Two like gears in a robot's wrist, of module 2 with 28 teeth and 16 mm wide, stand 105 mm apart and must turn the same way at the same speed. This part joins them, running on a fixed pin 56 mm from both axes. The pin's journal is 12 mm, with a 17 mm shoulder level with one face of the gears and a circlip at the other. The drive passes 13 N m at the peak and up to 5,300 rpm, in oil, in both directions, in a round pocket 66 mm across; 1,500 are made a year.

At 56 mm from both axes the wheel needs 28 teeth of module 2, like its neighbours. Its 60 mm tip circle leaves 3 mm of room in the pocket.

It turns freely on a fixed pin, so the bearings go inside it. Two 12 x 28 x 8 mm ball bearings side by side fill the 16 mm width exactly, between shoulder and circlip. The bore can therefore run straight through, with no ledge or groove, and is ground to 27.99 mm for a light press. Between bore and tooth roots 11.5 mm of metal remain.

The tooth force is 13 / 0.028 = 464 N. Each tooth is pushed on one flank by one gear and on the other flank by the next, so it bends both ways in every turn. At this load that matters little.

Speed matters more: 15.5 m/s at the pitch circle. The teeth are finish-hobbed in 42CrMo4, induction-hardened and polished, which saves grinding their flanks.

The part in build123d (millimetres):

```python
"""Idler."""

import math
from collections import namedtuple
from build123d import *

Round = namedtuple("Round", "outside inside threads leads", defaults=((), (), ()))
Gear = namedtuple("Gear", "module teeth start end")


def spaced(count, first=0.0):
    return tuple(first + 360 * k / count for k in range(count))


def polar(radius, angle):
    return radius * math.cos(math.radians(angle)), radius * math.sin(math.radians(angle))


EDGE = 0.5
SEAL_LEAD, WIDEST_GROOVE = 20, 6.3  # the angle of a cone for a seal; a wider recess has chamfered edges
K5 = 0.01
SIDE_GEAR = Gear(2, 28, 5, 21)
BACKLASH = 0.18


def gear_blank(gear, bore, hub=0):
    return Round([(hub, gear.start)] * bool(hub) + [(gear.module * (gear.teeth + 2), gear.end)], [(bore, gear.end)])


IDLER_GEAR = SIDE_GEAR._replace(start=0, end=SIDE_GEAR.end - SIDE_GEAR.start)
IDLER = gear_blank(IDLER_GEAR, 28 - K5)


def corners(points, closed=True):
    """For each corner (u, v) or (u, v, radius): the point, or the start, middle and end of its arc."""
    found = []
    for k, (u, v, *radius) in enumerate(points):
        here = Vector(u, v)
        if not radius or not radius[0] or not closed and k in (0, len(points) - 1):
            found.append((here,))
            continue
        back, on = ((Vector(*points[j % len(points)][:2]) - here).normalized() for j in (k - 1, k + 1))
        half = math.radians(back.get_angle(on)) / 2
        leg, rise = radius[0] / math.tan(half), radius[0] / math.sin(half) - radius[0]
        found.append((here + back * leg, here + (back + on).normalized() * rise, here + on * leg))
    return found


def outline(points, plane=Plane.XY):
    """The closed wire through these corners."""
    edges, found = [], corners(points)
    for corner, following in zip(found, found[1:] + found[:1]):
        if len(corner) == 3:
            edges.append(Edge.make_three_point_arc(*corner))
        if (following[0] - corner[-1]).length > 1e-6:
            edges.append(Edge.make_line(corner[-1], following[0]))
    return Wire(edges).transform_shape(plane.reverse_transform)


def sketch(points, plane=Plane.XY):
    return Face(outline(points, plane))


def contour(piece, outward=1):
    """One side of a turned piece as (radius, z); its outside corners are chamfered, except those of grooves."""
    steps = piece.outside if outward > 0 else piece.inside or [(0, piece.outside[-1][1])]
    size = [-1e6] + [outward * d if d else 1e6 * -outward for d, _ in steps] + [-1e6]
    ends, points, leads = [0] + [z for _, z in steps], [], {(d, z): rise for d, z, rise in piece.leads}
    groove = lambda k: 0 < k <= len(steps) and size[k - 1] > size[k] < size[k + 1] and ends[k] - ends[k - 1] < WIDEST_GROOVE + 0.01
    for k, (d, end) in enumerate(steps, 1):
        edge = max([EDGE] + [0.6 * pitch for male, major, pitch, *_ in piece.threads if major == d and male == (outward > 0)])
        for z, way, other in ((ends[k - 1], 1, k - 1), (end, -1, k + 1)):
            rise, run = (leads[d, z], round(leads[d, z] / math.tan(math.radians(SEAL_LEAD)), 1)) if (d, z) in leads else (edge, edge)
            broken = (d, z) in leads or d and size[k] - size[other] >= 2 * edge + 0.4 and not groove(other)
            points += [(d / 2 - outward * rise, z), (d / 2, z + way * run)][::way] if broken else [(d / 2, z)]
    return points


def half_section(piece):
    return sketch(contour(piece) + contour(piece, -1)[::-1], Plane.XZ)


def flank(module, teeth, backlash=BACKLASH):
    """An involute flank of 20 degrees from root to tip, as (radius, angle from the tooth's middle)."""
    pitch = module * teeth / 2
    base, root, tip = pitch * math.cos(math.radians(20)), pitch - 1.25 * module, pitch + module
    involute = lambda r: math.tan(angle := math.acos(min(base / r, 1))) - angle
    low = max(base, root)
    return [(r, math.degrees((math.pi * module - backlash) / (4 * pitch) + involute(pitch) - involute(r))) for r in [root] * (root < base) + [low + (tip - low) * k / 3 for k in range(4)]]


def cut_teeth(gear):
    """Hobs the piece that is being built; each flank is the arc that lies on the involute."""
    pitch, (root, low), flanks = gear.module * gear.teeth / 2, flank(gear.module, gear.teeth)[0], flank(gear.module, gear.teeth)[-4:]
    rim, gap = pitch + 2 * gear.module, 360 / gear.teeth
    sides = [[polar(r, half if side > 0 else gap - half) for r, half in flanks] for side in (1, -1)]
    edges = [Edge.make_three_point_arc(a, (Vector(b) + Vector(c)) / 2 + (Vector(b) + Vector(c) - Vector(a) - Vector(d)) / 16, d) for a, b, c, d in sides]
    floor = [sides[0][0], *([polar(root, low), polar(root, gap - low)] if root < flanks[0][0] else []), sides[1][0]]
    mouth = [edges[0] @ 1, edges[0] @ 1 + (edges[0] % 1) * 0.2, polar(rim, gap / 2), edges[1] @ 1 + (edges[1] % 1) * 0.2, edges[1] @ 1]
    space = Solid.extrude(Face(Wire(edges + [Edge.make_line(a, b) for line in (floor, mouth) for a, b in zip(line, line[1:])])), (0, 0, gear.end - gear.start))
    add([Pos(0, 0, gear.start) * Rot(0, 0, angle) * space for angle in spaced(gear.teeth)], mode=Mode.SUBTRACT)


with BuildPart() as part:
    revolve(half_section(IDLER))
    cut_teeth(IDLER_GEAR)

result = part.part
```
